- Closes a hand hole in the fixed steel drum under a rockbreaker's turntable. It keeps stones and rain off the hydraulic pipes inside, and comes off when a pipe union needs a spanner.
- Drum: 630 mm outside diameter, 195 mm high, wall 30 mm. Heights count from its lower edge, angles from the middle of the hole.
- Hole: 32° wide, from 45 to 145 mm high, corners of 40 mm radius.
- Nearest fitting on the drum: a hose union 47.5° to one side, 27 mm across flats.
- Weld fillets of 8 mm run round the drum's top and bottom edges.
- No pressure and no load but its own weight and knocks from small stones.
- Outdoors, in stone dust.
- 40 a year.

The cover only has to shed dirt, so it is a plain 3 mm sheet of S355, laser-cut flat with its holes and then rolled to the drum. Its inner radius is 315.1 mm, 0.1 mm over the drum's, so it lies flat on the wall.

It spans 44° and stands 124 mm high. That laps the hole by 6° at each side, about 33 mm, and by 12 mm above and below. The wider laps at the sides make room for the screws: four 9 mm holes for M8, at 19° either side of the middle and at 65 and 125 mm height. They lie about 20 mm outside the hole's edge, in full wall thickness, where the 30 mm drum can be tapped.

At 33 to 157 mm high, the cover stays clear of both weld fillets. Its corners are left square.

The model, in build123d:

```python
"""Drum cover. The drum's axis is z, with z = 0 at its lower edge; the middle of the hole lies at 70 degrees from +x."""

from build123d import *

WELD_GAP = 0.1
CLEARANCE = {3: 3.4, 4: 4.5, 5: 5.5, 6: 6.6, 8: 9, 10: 11, 12: 13, 16: 17.5, 20: 22, 24: 26, 30: 32}
DRUM_D = 630
HAND_HOLE, DRUM_COVER_T, DRUM_COVER_LAP = (70, 32, 45, 100, 40), 3, (6, 12)  # its cover laps by degrees, and above and below


def polar(length, angle):
    return Vector(length, 0).rotate(Axis.Z, angle)


def facing(origin, outward):
    """A place whose z points outward."""
    return Location(Plane(origin, z_dir=outward))


DRUM_COVER = (HAND_HOLE[0], HAND_HOLE[1] + 2 * DRUM_COVER_LAP[0], HAND_HOLE[2] - DRUM_COVER_LAP[1], HAND_HOLE[3] + 2 * DRUM_COVER_LAP[1])
DRUM_COVER_R = DRUM_D / 2 + WELD_GAP + DRUM_COVER_T
DRUM_COVER_SCREWS = [(HAND_HOLE[0] + side * (HAND_HOLE[1] + DRUM_COVER_LAP[0]) / 2, HAND_HOLE[2] + HAND_HOLE[3] * part) for side in (-1, 1) for part in (0.2, 0.8)]


def radial(direction, z, radius=DRUM_D / 2):
    """A place round the slew axis, with z pointing outward."""
    return facing(polar(radius, direction) + Vector(0, 0, z), polar(1, direction))


def curved_plate(radius, thickness, direction, angle, sill, height, corner=0):
    """A part of a tube's wall, by its outer radius."""
    with BuildPart() as plate:
        with BuildSketch(Plane.XZ.rotated((0, 0, direction - angle / 2))):
            with Locations((radius, sill)):
                Rectangle(thickness, height, align=(Align.MAX, Align.MIN))
        revolve(axis=Axis.Z, revolution_arc=angle)
        if corner:
            fillet(plate.edges().filter_by(lambda e: abs(e.length - thickness) < 1e-3), corner)
    return plate.part


with BuildPart() as cover:
    add(curved_plate(DRUM_COVER_R, DRUM_COVER_T, *DRUM_COVER))
    with Locations([radial(*at) for at in DRUM_COVER_SCREWS]):
        Cylinder(CLEARANCE[8] / 2, 4 * DRUM_COVER_T, mode=Mode.SUBTRACT)

result = cover.part
```
